- The fixed centre of a twist-lock payload port: a lock ring turns round it and hangs on it, and the payload's plug is guided by it.
- Datum: its lower face, heights upward.
- Ring: bore 20 mm, 8 mm high, resting at 2.6 mm; 31 mm wide below.
- Housing: face at 10.8 mm, with a 20 mm bore up to a floor at 15.3 mm. Four M2.5 x 8 screws come through the 3 mm floor on a 7 mm radius at 55, 125, 235 and 305 degrees, and a 2.5 mm dowel at 90. An 18 x 1 O-ring seals this joint.
- Plug: bore 25.4 mm with three ways 5 mm wide through its wall, at 25, 155 and 270 degrees, rounded 1.3 mm where they meet the bore. A 19 x 1.5 O-ring in the plug seals on the core's lower face, round the board. The plug must hold its heading and fall free.
- Contact board: 18 mm across, 1.6 mm thick, flush below, with M2 x 5 screws at (0, -6.2) and (1, 6.1). Its solder area of 12 x 6.6 mm needs 1 mm of air. A connector 8.8 x 4.9 mm passes upward.
- Pull: 250 N. Outdoors; 600 a year.

Nearly every working face is round and shares one axis, so the core is turned from 6061-T6. Keys, wire way and holes are then milled, and hard anodising protects the faces on which the ring runs.

A 19.9 mm neck fits both 20 mm bores. Below it a 25 mm flange, 2.57 mm thick, carries the ring. The pull puts 250 / 4 = 62 N on each screw, which has 5 mm of thread.

Three keys end at a radius of 15.1 mm, inside the ring. They are 4.92 mm wide, which leaves 0.08 mm in the plug's ways for the coat and a free fit. A 0.7 mm chamfer leads them in.

At the top an 18.4 mm seat leaves the O-ring a gap of 0.8 mm, about 19% squeeze. The ring slides on over a 20 degree lead-in with rounded edges.

The board lies in a recess 18.4 mm wide. Above it, a way of 11.4 x 6.4 mm passes the connector, and a space of 14 x 8.6 x 1.5 mm gives the solder 1 mm of air along its sides. At the corners of the solder area the way's 2.6 mm radii would leave only 0.34 mm, so the corners of this space are cut to a radius of 1 mm with a 2 mm cutter, which gives 1 mm of air there too.

The part in CadQuery (millimetres):

```python
"""Port core. Its axis is Z, and its lower face, the datum for heights, lies at z = -26.3."""

import math
import cadquery as cq

CATCH_PRESS = 0.02
LEAD_IN = 0.3  # chamfer at the top of the neck
HOUSING_H = 15.5
SPIGOT = 4.5
DOWEL_D = 2.5
DOWEL_DRILLED = 4.6
CORE_SEAL_SEAT = (18.4, 1.3)
SEAL_LEAD_IN, SEAL_LEAD_ANGLE, SEAL_LEAD_R = 0.7, 20, 0.2  # the O-ring passes a lead-in with rounded edges on the core's end and in the housing's mouth (ISO 3601-2)
RING_WEB = -23.7
LUG_PLAY = 0.03
NECK_D, CORE_FLANGE, CORE_FACE = 19.9, 25, -26.3
KEY_ANGLES, KEY_W, KEY_D, KEY_R = (25, 155, 270), 5, 30.2, 1.3  # three radial keys of the core centre the plug and hold its heading
KEY_PLAY, KEY_LEAD_IN = 0.08, 0.7  # the hard coat leaves 0.03, or 0.06 degrees each way; the short flanks let a tilted plug fall free
CORE_SCREW_R, CORE_SCREW_ANGLES, CORE_THREAD, CORE_DOWEL_ANGLE = 7, (55, 125, 235, 305), 6, 90
WIRE_WAY, SOLDER_ROOM, WAY_R, SOLDER_R = (11.4, 6.4), (14, 8.6, 1.5), 2.6, 1  # passes the connector; gives the solder 1 mm of air at its sides and corners
CONTACT_D, CONTACT_T, CONTACT_THREAD = 18, 1.6, 4.5
CONTACT_SCREWS = [(0, -6.2), (1, 6.1)]  # uneven, so that plus and minus can't be swapped


def polar(radius, angle):
    return radius * math.cos(math.radians(angle)), radius * math.sin(math.radians(angle))


def bore(body, origin, way, d, depth, point=False):
    """A round hole from origin along way, flat at the bottom or with a drill's point."""
    origin, way = cq.Vector(*origin), cq.Vector(*way)
    body = body.cut(cq.Workplane(obj=cq.Solid.makeCylinder(d / 2, depth, origin, way)))
    if point:
        tip = cq.Solid.makeCone(d / 2, 0, d / 2 / math.tan(math.radians(70)), origin + way * depth, way)
        body = body.cut(cq.Workplane(obj=tip))
    return body


TAP_DRILL = {2: 1.6, 2.5: 2.05, 3: 2.5, 4: 3.3, 5: 4.2, 6: 5}


def drilled_depth(d, depth):
    """How deep a blind thread is drilled: three pitches under it."""
    return round(depth + 3 * (d - TAP_DRILL[d]), 1)


def tapped(body, origin, way, d, depth):
    body = bore(body, origin, way, d, depth)
    return bore(body, origin, way, TAP_DRILL[d], drilled_depth(d, depth), point=True)


def dowel_seat(body, origin, way):
    return bore(body, origin, way, DOWEL_D - CATCH_PRESS, DOWEL_DRILLED, point=True)


CORE_SCREWS = [polar(CORE_SCREW_R, a) for a in CORE_SCREW_ANGLES]
CORE_DOWEL = polar(CORE_SCREW_R, CORE_DOWEL_ANGLE)


def keyed(d, width, reach, z, height):
    """A disc with the three radial keys, which end on the diameter reach."""
    base = cq.Workplane("XY", origin=(0, 0, z))
    disc = base.circle(d / 2).extrude(height)
    for angle in KEY_ANGLES:
        key = base.box(reach, width, height, centered=(False, True, False))
        disc = disc.union(key.rotate((0, 0, 0), (0, 0, 1), angle))
    disc = disc.intersect(base.circle(reach / 2).extrude(height))
    return (
        disc.edges("|Z")
        .filter(lambda e: abs(e.Center().y) > 0.01 and abs(math.hypot(e.Center().x, e.Center().y) - d / 2) < 0.01)
        .fillet(KEY_R)
    )


CORE_TOP, CORE_SHOULDER = -HOUSING_H + SPIGOT, RING_WEB - LUG_PLAY
CORE_STEP = CORE_TOP - SEAL_LEAD_IN - CORE_SEAL_SEAT[1]  # the shoulder under the O-ring
CONTACT_Z = CORE_FACE + CONTACT_T

r, step_d = NECK_D / 2, CORE_SEAL_SEAT[0]

neck = (
    cq.Workplane("XZ")
    .polyline([
        (0, CORE_SHOULDER),
        (r, CORE_SHOULDER),
        (r, CORE_STEP - LEAD_IN),
        (r - LEAD_IN, CORE_STEP),
        (step_d / 2, CORE_STEP),
        (step_d / 2, CORE_TOP - SEAL_LEAD_IN),
        (step_d / 2 - SEAL_LEAD_IN * math.tan(math.radians(SEAL_LEAD_ANGLE)), CORE_TOP),
        (0, CORE_TOP),
    ])
    .close()
    .revolve(360, (0, 0, 0), (0, 1, 0))
    .edges("%CIRCLE")
    .filter(lambda e: e.Center().z > CORE_TOP - SEAL_LEAD_IN - 0.01)
    .fillet(SEAL_LEAD_R)
)

core = (
    keyed(CORE_FLANGE, KEY_W - KEY_PLAY, KEY_D, CORE_FACE, CORE_SHOULDER - CORE_FACE)
    .faces("<Z")
    .edges()
    .chamfer(KEY_LEAD_IN)
    .union(neck)
)
core = bore(core, (0, 0, CORE_FACE), (0, 0, 1), CONTACT_D + 0.4, CONTACT_T)
for size, radius, depth in ((SOLDER_ROOM[:2], SOLDER_R, SOLDER_ROOM[2]), (WIRE_WAY, WAY_R, CORE_TOP - CONTACT_Z)):
    room = cq.Sketch().rect(*size).vertices().fillet(radius)
    core = core.cut(cq.Workplane("XY", origin=(0, 0, CONTACT_Z)).placeSketch(room).extrude(depth))
core = dowel_seat(core, (*CORE_DOWEL, CORE_TOP), (0, 0, -1))
for x, y in CORE_SCREWS:
    core = tapped(core, (x, y, CORE_TOP), (0, 0, -1), 2.5, CORE_THREAD)
for x, y in CONTACT_SCREWS:
    core = tapped(core, (x, y, CONTACT_Z), (0, 0, 1), 2, CONTACT_THREAD)

result = core
```
